- A distance gauge at the foot of a wall plastering machine. Its tip touches the wall and sets how far off the machine stands.
- Datum: the front face of the machine's base. A fixed square sleeve, 21 mm inside, runs from 0 to 90 mm ahead of it.
- An M8 clamp screw enters the sleeve's side 74 mm ahead of the datum.
- Pushed in, the gauge ends 290 mm ahead of the datum. It must pull out 50 mm further and still be clamped.
- The front end carries an M10 weld nut, 17 mm across flats, for an adjustable tip screw.
- Load: the machine pushed against the wall by hand, 300 N along the gauge.
- Wet mortar, daily hosing, frequent sliding.
- 600 a year.

The gauge is a strut that slides, so square tube is enough: 20 × 20 × 1.5 mm in S235. Its 107 mm² carry 300 N at under 3 MPa. The outside size comes from the neighbours. It leaves 1 mm in the 21 mm sleeve, which the clamp screw takes up, and it is just wide enough for the weld nut's corners, 19.6 mm apart.

I saw it 288 mm long. Pushed in, its rear end stands 2 mm clear of the base. Pulled out 50 mm, 38 mm is still in the sleeve and the clamp screw bears 22 mm from the end.

Both ends get a 0.3 mm chamfer inside and out, because hands and the sleeve meet them. Zinc plating suits a sliding fit in wet mortar better than paint, which the sleeve would scrape off.

The part in FreeCAD (millimetres):

```python
"""Low gauge. Z runs toward the wall from its rear end, which stands 2 mm ahead of the datum when the gauge is pushed in.
LOW_GAUGE_Y is measured from the rear face of the base, whose front face, the datum, lies at 820."""

import FreeCAD as App
import Part
from FreeCAD import Vector

GAUGE = 20
GAUGE_WALL = 1.5
LOW_GAUGE_Y = (822, 1110)
EDGE_BREAK = 0.3  # on the cut edges of sheets and tubes that a hand meets


def break_ends(shape, length, size):
    """Chamfers both ends of a tube or channel, inside and outside; a size of 0 leaves it as sawn."""
    if not size:
        return shape
    ends = [e for e in shape.Edges if abs(e.CenterOfMass.z - length / 2) > length / 2 - 1e-4]
    return shape.makeChamfer(size, ends)


def rounded_bar(width, height, length, radius):
    box = Part.makeBox(width, height, length, Vector(-width / 2, -height / 2, 0))
    corners = [e for e in box.Edges if abs(e.CenterOfMass.z - length / 2) < 1e-4]
    return box.makeFillet(radius, corners)


def box_section(width, height, wall, length):
    outside = rounded_bar(width, height, length, 1.5 * wall)
    inside = rounded_bar(width - 2 * wall, height - 2 * wall, length, 0.5 * wall)
    return outside.cut(inside)


bevel = EDGE_BREAK
length = LOW_GAUGE_Y[1] - LOW_GAUGE_Y[0]

bar = box_section(GAUGE, GAUGE, GAUGE_WALL, length)
bar = break_ends(bar, length, bevel)

result = bar
Part.show(result)
```
